- The plate joins the two main landing legs of a 25 kg unmanned aircraft under its body, and carries their bending moment from side to side. 20 a year.
- Datum: the middle of the axle line, x aft, y right.
- Legs: flat, 52 mm wide (x ±26), bolted up against the underside with M6 screws from below at (-15, 12), (15, 24), (15, -12) and (-15, -24). No nut can be reached above.
- Body: four M5 screws from below at (-53, ±39) and (34, ±29) pull the plate up against two rails.
- Room between the body's walls: 120 mm at x -62, narrowing to 90 mm at x 42. Nothing may reach beyond x 44, where the tail boom's socket begins.
- Load: a hard landing pushes each wheel up with 368 N, 335 mm from the middle.
- Grass strips, wet at times.

The two wheel loads bend the plate like a short beam. The body takes each 368 N about 34 mm from the middle, so the moment is 368 x 301 = 111 N m. I choose 7075-T6, 6 mm thick. At an inner leg bolt 74 mm of width is left beside window and hole, which gives 444 mm³ and 250 MPa, about half the yield. At 4 mm it would be 560 MPa and stay bent.

The thickness also serves the threads. The legs pry about the plate's edge and pull the inner bolts with about 2.8 kN. As no nut can be reached, the four leg holes are tapped M6 through the full 6 mm.

The outline tapers from 96 to 74 mm with the body. The window ahead of the legs, 24 x 60 mm, saves 23 g. Everything is one flat profile, so it is laser-cut, then drilled and tapped; the M5 holes are 5.5 mm clear. That alone would leave the plate bare, and bare 7075 pits in wet grass, fastest beside steel screws. So I have it anodised after tapping, about 10 µm thick, before it is fitted. Half of the layer grows outward, which takes about 0.02 mm off the pitch diameter of the M6 threads; a screw of the usual class 6g leaves 0.026 mm, so it still turns in freely.

The part in FreeCAD (millimetres):

```python
"""Gear plate. x is counted from the aircraft's nose, so the middle of the axle line lies at x = 1222; z = 0 is the underside, where the legs bear."""

import FreeCAD as App
import Part
from FreeCAD import Vector

AXLE_X = 1222
LEG_BOLTS = [(-15, 12), (15, 24)]
GEAR_T = 6  # the gear plate carries the legs' moment from side to side
GEAR_PLATE = [(-62, -48), (42, -37), (42, 37), (-62, 48)]  # from the axles
GEAR_SCREWS = [(-53, 39), (34, 29)]  # through the body's rails into a tapped bar, each side
Z = Vector(0, 0, 1)


def plate(outline, thickness):
    points = [Vector(x, y, 0) for x, y in outline]
    return Part.Face(Part.makePolygon(points + points[:1])).extrude(Z * thickness)


def window(xs, ys, r):
    """A cutter with a rounded rectangle between limits, through the plate."""
    box = Part.makeBox(xs[1] - xs[0], ys[1] - ys[0], GEAR_T + 2, Vector(xs[0], ys[0], -1))
    return box.makeFillet(r, [e for e in box.Edges if e.BoundBox.ZLength > GEAR_T])


def holes(places, d):
    """Cutters for round holes through the plate."""
    return [Part.makeCylinder(d / 2, GEAR_T + 2, Vector(x, y, -1)) for x, y in places]


def gear_plate_outline():
    return [(AXLE_X + x, y) for x, y in GEAR_PLATE]


def leg_bolts():
    return [(AXLE_X + side * x, side * y) for side in (-1, 1) for x, y in LEG_BOLTS]


def gear_screws():
    return [(AXLE_X + x, side * y) for side in (-1, 1) for x, y in GEAR_SCREWS]


gear = plate(gear_plate_outline(), GEAR_T)  # anodised after tapping, about 10 µm thick
cutters = holes(leg_bolts(), 6)  # tapped M6
cutters += holes(gear_screws(), 5.5)
cutters.append(window((AXLE_X - 55, AXLE_X - 31), (-30, 30), 8))

result = gear.cut(cutters)
Part.show(result)
```
